Two wrist axes of a robot are driven by belts, each from a 400 W motor. This is the pulley on the motor; 800 a year are needed.

All heights are from the motor's mounting face:
- shaft 14 across, shoulder at 3.5, end at 14, with a 5 × 5 × 10 key and an M5 end thread; the end washer is 18 across and 2 thick, and its screw has a button head 2.75 high;
- a mounting plate reaches up to 5, with a 50 mm hole round the shaft;
- the belt is HTD 5M, 9 wide, and runs from 8 to 17;
- the ratio is 1:1, with belts of 500 and 700 mm at centres of 190 and 290;
- the other pulley guides the belt's outer edge, this one its inner edge;
- a cover closes the room at 21;
- peak torque 4.5 N m, up to 4,600 rpm, starting and stopping all day. Low inertia helps.

Belt length and centres settle the teeth: (500 − 2 × 190) / 5 = 24, and the longer belt gives the same. The outside is then 24 × 5 / π − 1.14 = 37.06 mm.

Aluminium keeps the inertia low. The belt pulls only 4.5 / 0.0191 = 236 N, and the key presses on the hub with 4,500 / 7 = 643 N. The blank is turned from 6061-T6 and the grooves are milled, so no gear cutter is needed. Both edges of every groove are rounded by 0.4 mm, since sharp ones would cut into the roots of the belt's teeth; an end mill set parallel to the shaft can follow that contour down to the flange. The other pulley's designer is asked for the same rounding, as the belt runs over both.

The rim is 12 mm long and starts 6.5 above the motor's face. One flange, 42 across and 1.3 thick, guides the inner edge; the open outer side lets the belt slip on. A boss of 26 mm reaches through the plate's hole to the shaft's shoulder.

The bore ends 0.5 mm beyond the shaft, so the M5 screw and washer clamp the pulley firmly. They sit in a recess 20 across, and the screw's head stays nearly 2 mm clear of the cover.

The part in build123d (millimetres):

```python
"""Motor pulley. z = 0 is the rim's inner end, 6.5 above the motor's face; z points away from the motor."""

import math
from dataclasses import dataclass
from build123d import *

X, Y, Z, ORIGIN = Vector(1, 0, 0), Vector(0, 1, 0), Vector(0, 0, 1), Vector(0, 0, 0)
LEAD_IN = 0.6
PARALLEL_KEY = {10: (3, 3, 1.8, 1.4), 14: (5, 5, 3, 2.3), 22: (6, 6, 3.5, 2.8), 35: (10, 8, 5, 3.3)}  # DIN 6885, by the shaft: width, height, depth in the shaft and in the hub


def facing(point, way):
    """A plane through the point; its x is the frame's x, or y where it faces along x."""
    way = Vector(way).normalized()
    return Plane(Vector(point), X - way * way.X if abs(way.X) < 0.99 else Y - way * way.Y, way)


def outline(circles, inset=0, plane=Plane.XY):
    """The face inside a band laid anticlockwise round circles (x, y, r); a negative r is a hollow, 0 a corner."""
    circles = [(x, y, r - inset) for x, y, r in circles]
    if len(circles) == 1:
        return Face(Wire.make_circle(circles[0][2], plane.shift_origin(plane.from_local_coords(circles[0][:2]))))
    spot = lambda c, heading: plane.from_local_coords((c[0] + c[2] * math.sin(heading), c[1] - c[2] * math.cos(heading)))
    pairs = list(zip(circles, circles[1:] + circles[:1]))
    headings = [math.atan2(b[1] - a[1], b[0] - a[0]) + math.asin((a[2] - b[2]) / math.dist(a[:2], b[:2])) for a, b in pairs]
    edges = []
    for (a, b), before, after in zip(pairs, headings[-1:] + headings, headings):
        if a[2]:
            sweep = (after - before) % math.tau if a[2] > 0 else -((before - after) % math.tau)
            edges.append(Edge.make_three_point_arc(spot(a, before), spot(a, before + sweep / 2), spot(a, after)))
        edges.append(Edge.make_line(spot(a, after), spot(b, after)))
    return Face(Wire(edges))


def corners(points):
    """The circles for a polygon whose points are (x, y) or (x, y, corner radius), in either order."""
    if sum(a[0] * b[1] - a[1] * b[0] for a, b in zip(points, points[1:] + points[:1])) < 0:
        points = points[::-1]
    circles = []
    for before, here, after in zip(points[-1:] + points, points, points[1:] + points[:1]):
        point, radius = Vector(*here[:2]), here[2] if len(here) > 2 else 0
        back, on = (Vector(*before[:2]) - point).normalized(), (Vector(*after[:2]) - point).normalized()
        centre = point + (back + on) * (radius / abs(on.cross(back).Z)) if radius else point
        circles.append((centre.X, centre.Y, math.copysign(radius, on.cross(back).Z)))
    return circles


def revolved(profile, at=ORIGIN, way=Z):
    """A round body from its half section: points (radius, height) or (radius, height, corner radius)."""
    plane = facing(at, way)
    section = outline(corners(profile), plane=Plane(plane.origin, plane.x_dir, -plane.y_dir))
    return Solid.revolve(section, 360, Axis(plane.origin, plane.z_dir))


def block(x0, x1, y0, y1, z0, z1):
    return Solid.make_box(abs(x1 - x0), abs(y1 - y0), abs(z1 - z0), Plane((min(x0, x1), min(y0, y1), min(z0, z1))))


def stepped(steps):
    """The corners of a turned contour from its steps (diameter, from, to)."""
    points = [(d / 2, z) for d, start, end in steps for z in (start, end)]
    return [p for k, p in enumerate(points) if k == 0 or p != points[k - 1]]


def half_section(outside, inside=(), chamfer=LEAD_IN):
    """Outside contour, then the bore backward, with a chamfer on every outside corner."""
    bore = stepped(inside) if inside else [(0, outside[0][1]), (0, outside[-1][2])]
    points, section = stepped(outside) + bore[::-1], []
    for before, here, after in zip(points[-1:] + points, points, points[1:] + points[:1]):
        back, on = Vector(*before) - Vector(*here), Vector(*after) - Vector(*here)
        if here[0] and chamfer and on.cross(back).Z > 0 and min(back.length, on.length) > 2.4 * chamfer:
            section += [tuple(Vector(*here) + leg.normalized() * chamfer)[:2] for leg in (back, on)]
        else:
            section.append(here)
    return section


def turned(outside, inside=(), chamfer=LEAD_IN):
    return revolved(half_section(outside, inside, chamfer))


def keyway(shaft):
    """Width of the hub's keyway and its depth from the axis."""
    wide, _, _, deep = PARALLEL_KEY[shaft]
    return wide, shaft / 2 + deep


def keyway_slot(shaft, start, end):
    wide, deep = keyway(shaft)
    return block(0, deep, -wide / 2, wide / 2, start, end)


@dataclass
class Servo:
    """A housed AC servo motor: flange on z = 0, shaft toward +z."""
    side: int
    pcd: int
    screw: int
    flange: int
    pilot: float
    pilot_high: int
    shaft: int
    shoulder: float
    shaft_long: int
    key_long: int
    end_screw: int
    stator: int
    brake: int
    brake_d: int
    cap: int
    cap_d: int
    rotor_d: int


SMALL = Servo(60, 70, 5, 6, 50, 3, 14, 3.5, 14, 10, 5, 62, 28, 48, 16, 44, 34)  # with the short shaft that is sold for robots
KEY_GAP = 0.5


def hub_bore(servo):
    """A hub on a motor is keyed, and an end screw and washer draw it against the shaft's shoulder."""
    return servo.shaft, servo.shoulder, servo.shaft_long + KEY_GAP


END_WASHER = {4: (4.3, 14, 1.5), 5: (5.3, 18, 2), 8: (8.4, 28, 2.5)}
BELT_PITCH = 5
PULLEY_TEETH = 24
PULLEY_LONG = 12
PULLEY_FLANGE = 1.3
PULLEY_AT = 6.5
PULLEY_D, GROOVE_D, GROOVE_R = round(BELT_PITCH * PULLEY_TEETH / math.pi - 1.14, 2), 3, 17.85
GROOVE_EDGE = 0.4  # rounds both edges of a groove, to suit the roots of the belt's teeth
GROOVE_SIDE, GROOVE_RISE = GROOVE_D / 2 + GROOVE_EDGE, PULLEY_D / 2 - GROOVE_R - 0.09  # the round outside lies 0.1 lower at the roundings than at the groove's middle
GROOVE = [(0, 0, GROOVE_D / 2), (GROOVE_RISE - GROOVE_EDGE, -GROOVE_SIDE, -GROOVE_EDGE), (GROOVE_RISE, -GROOVE_SIDE - GROOVE_EDGE, 0), (GROOVE_RISE + 1, -GROOVE_SIDE - GROOVE_EDGE, 0),
          (GROOVE_RISE + 1, GROOVE_SIDE + GROOVE_EDGE, 0), (GROOVE_RISE, GROOVE_SIDE + GROOVE_EDGE, 0), (GROOVE_RISE - GROOVE_EDGE, GROOVE_SIDE, -GROOVE_EDGE)]  # from the centre of its root, opening along x
PULLEY_RIM = [(42, 0, PULLEY_FLANGE), (PULLEY_D, PULLEY_FLANGE, PULLEY_LONG)]
PULLEY_BOSS, PULLEY_FLOOR = (z - PULLEY_AT for z in hub_bore(SMALL)[1:])
MOTOR_PULLEY = [(26, PULLEY_BOSS, 0), *PULLEY_RIM], [(SMALL.shaft, PULLEY_BOSS, PULLEY_FLOOR), (END_WASHER[SMALL.end_screw][1] + 2, PULLEY_FLOOR, PULLEY_LONG)]
steps = MOTOR_PULLEY

with BuildPart() as wheel:
    add(turned(*steps, 0.3))
    with BuildSketch(Plane.XY.offset(PULLEY_FLANGE)):
        with PolarLocations(GROOVE_R, PULLEY_TEETH):
            add(outline(GROOVE))
    extrude(amount=PULLEY_LONG, mode=Mode.SUBTRACT)
    add(keyway_slot(*min(steps[1])), mode=Mode.SUBTRACT)

result = wheel.part
```
